Three like servo motors stand side by side and drive three belts, which run in planes 22 mm apart. All three use the same pulley, so two of the pulleys must sit further out on their shafts.

With the shaft's shoulder as datum:
- the pulley's hub, 40 mm in diameter, has to stop at 22 mm on one motor and at 44 mm on another; on the third it rests on the shoulder itself;
- shoulder diameter 32 mm;
- shaft diameter 24.03 mm;
- an 8 mm wide key stands 3 mm proud, from 3 mm outward, and passes the whole distance.

The pulley is pressed on against the stop. Speeds reach 3,660 rpm. The robots that use it number 1,000 a year.

Both distances are multiples of 22 mm, so one ring 22 mm long serves for both: one on the first motor and two on the second. That makes three in a robot and 3,000 a year of a single piece, and nobody can mix up two lengths.

The ring carries only the push of the pulley as it is pressed on, so mild steel is enough. It is parted from tube and faced to length, because its length sets the belt's plane. The outside is 40 mm, like the hub, which gives the hub full support.

The 24.1 mm bore slides over the shaft with 0.07 mm of play. The key runs through it, so a keyway is broached from end to end. At 8.2 mm it is 0.2 mm wider than the key, since it only has to clear it. It leaves 4.7 mm of wall.

CAD program (CadQuery, mm):

```python
"""Pulley spacer. Sets a motor's pulley one belt further from the shaft's shoulder."""

import cadquery as cq

KEY_DEPTH = 3.3  # DIN 6885-1, depth in the hub
LEAD_IN = 0.5
PLAY = 0.04
SHAFT = 24
KEY = 8
PULLEY_WIDTH = 20
PULLEY_GAP = 2
MOTOR_HUB_D = 40
BELT_STEP = PULLEY_WIDTH + PULLEY_GAP

spacer = (
    cq.Workplane("XY")
    .circle(MOTOR_HUB_D / 2)
    .extrude(BELT_STEP)
    .faces("<Z or >Z")
    .edges()
    .chamfer(LEAD_IN)
    .faces(">Z")
    .workplane()
    .hole(SHAFT + 0.1)
)

keyway = cq.Workplane("XY").box(
    SHAFT / 2 + KEY_DEPTH, KEY + 5 * PLAY, BELT_STEP, centered=(False, True, False)
)

result = spacer.cut(keyway)
```
